- Holds an upright guard tube on a robot's turning axis, and the start of a cable conduit beside it.
- Datum: the turning axis, and the top of a sill on the turret. x and y lie in that plane.
- The tube is steel, 60 mm outside, and reaches 90 mm below the sill and 99 mm above it.
- The sill has two M6 threads at x −23 and −6, y 52. It lies in a notch of the turret wall that is open from x −37 to 10.
- A motor's flat side stands at y −33, only 3 mm from the tube.
- The conduit's clip, with an M6 screw, belongs at x −4, y 110.
- Loads: the tug of moving cables. 1,000 a year, in a dusty welding cell.

The motor decides the shape. A closed ring round the tube would reach y −37 and run into it. So the bracket is a fork, cut off at y −10, that still wraps about 219° of the tube and cannot let it slip out sideways.

It is laser-cut from 6 mm mild steel. The tube stands in a 60.3 mm hole and is welded there, with 7 mm of plate round it; both are painted together afterwards. A tongue 41 mm wide runs out through the 47 mm notch, 3 mm clear on each side, over the two sill screws to y 120.

The clip's M6 thread is cut straight into the plate. Six millimetres give it six turns, which is enough for a clip and saves a nut behind the wall.

The part in build123d (millimetres):

```python
"""Trunk bracket. A fork round the guard, open toward the J1 motor."""

from collections import namedtuple
from build123d import *

Holes = namedtuple("Holes", "axis level spots d depth kind pitch", defaults=("drill", None))
CENTRE = [(0, 0)]


def grid(us, vs):
    return [(u, v) for u in us for v in vs]


PITCH = {3: 0.5, 4: 0.7, 5: 0.8, 6: 1, 8: 1.25, 10: 1.5, 12: 1.75, 16: 2}
CLEAR = {3: 3.4, 4: 4.5, 5: 5.5, 6: 6.6, 8: 9, 10: 11, 12: 13.5, 16: 18}
LEAD_IN = 0.5
PIN_RUN_OUT = 0.5
SILL_SCREWS = grid((-23, -6), (52,))
NOTCH = (-37, 10)
GUARD = (60, 2)
TRUNK_BRACKET_T = 6
RISER_TAP = Holes("+Z", TRUNK_BRACKET_T, [(-4, 110)], 6, TRUNK_BRACKET_T, "tap through")
WAYS = {"+X": (1, 0, 0), "-X": (-1, 0, 0), "+Y": (0, 1, 0), "-Y": (0, -1, 0), "+Z": (0, 0, 1), "-Z": (0, 0, -1)}
UP, DOWN = (Align.CENTER, Align.CENTER, Align.MIN), (Align.CENTER, Align.CENTER, Align.MAX)


def point(axis, level, spot=(0, 0)):
    k = "XYZ".index(axis[1])
    return (*spot[:k], level, *spot[k:])


def on(axis, level=0, spot=(0, 0), turn=0):
    """A place whose z looks along the axis."""
    return Plane(point(axis, level, spot), WAYS["+Y" if axis[1] == "X" else "+X"], WAYS[axis]).location * Rot(0, 0, turn)


def over(holes, grip=0, frame=Location()):
    """The places of what goes into these holes through a piece that is grip thick."""
    return [frame * on(holes.axis, holes.level, spot) * Pos(0, 0, grip) for spot in holes.spots]


def outline(corners):
    """A sketch through corners (u, v) or (u, v, radius)."""
    turning = sum(a[0] * b[1] - a[1] * b[0] for a, b in zip(corners, [*corners[1:], corners[0]]))
    with BuildSketch() as shape:
        Polygon(*[c[:2] for c in corners[:: 1 if turning > 0 else -1]], align=None)
        for u, v, radius in [c for c in corners if len(c) == 3]:
            fillet(shape.vertices().sort_by_distance((u, v, 0))[0], radius)
    return shape.sketch


def turn(profile, place=Location(), mode=Mode.ADD):
    """Revolves corners (radius, z) about the z of a place."""
    revolve(place * (Plane.XZ * outline(profile)), Axis.Z.located(place), mode=mode)


def raise_from(axis, level, corners, height, taper=0, mode=Mode.ADD):
    """Extrudes an outline from a level along an axis."""
    flip = -1 if axis in ("-X", "+Y", "-Z") else 1
    extrude(on(axis, level) * outline([(c[0], flip * c[1], *c[2:]) for c in corners]), height, taper=taper, mode=mode)


def rod(places, d, height, mode=Mode.ADD):
    with Locations(*places):
        Cylinder(d / 2, abs(height), align=UP if height > 0 else DOWN, mode=mode)


def block(x, y, z, mode=Mode.ADD):
    with Locations((x[0], y[0], z[0])):
        Box(x[1] - x[0], y[1] - y[0], z[1] - z[0], align=Align.MIN, mode=mode)


def pitch_of(holes):
    return holes.pitch or PITCH[holes.d]


def drill(*groups, frames=(Location(),)):
    for holes in groups:
        mouths = [mouth for frame in frames for mouth in over(holes, 0, frame)]
        if holes.kind != "blind":
            rod(mouths, holes.d, -holes.depth, Mode.SUBTRACT)
        if holes.kind == "tap":  # the tap drill goes three pitches deeper
            rod(mouths, holes.d - pitch_of(holes), -holes.depth - 3 * pitch_of(holes), Mode.SUBTRACT)
        if holes.kind in ("pin", "blind"):
            r, floor = (holes.d / 2 - 0.1, -holes.depth - PIN_RUN_OUT) if holes.kind == "pin" else (holes.d / 2, -holes.depth)
            for mouth in mouths:
                turn([(0, 0), (r, 0), (r, floor), (0, floor - 0.6 * r)], mouth, Mode.SUBTRACT)
        if holes.kind == "seat":
            with Locations(*mouths):
                Cone(holes.d / 2, holes.d / 2 + LEAD_IN, LEAD_IN, align=DOWN, mode=Mode.SUBTRACT)


def pierce(spots, d, t):
    drill(Holes("+Z", t, spots, d, t))


r, x0, x1, end = GUARD[0] / 2 + 7, NOTCH[0] + 3, NOTCH[1] - 3, RISER_TAP.spots[0][1] + 10
with BuildPart() as bracket:
    Cylinder(r, TRUNK_BRACKET_T, align=UP)
    block((-r, r), (-r, -10), (0, TRUNK_BRACKET_T), Mode.SUBTRACT)
    raise_from("+Z", 0, [(x0, 0), (x1, 0), (x1, end, 6), (x0, end, 6)], TRUNK_BRACKET_T)
    pierce(CENTRE, GUARD[0] + 0.3, TRUNK_BRACKET_T)
    pierce(SILL_SCREWS, CLEAR[6], TRUNK_BRACKET_T)
    drill(RISER_TAP)

result = bracket.part
```
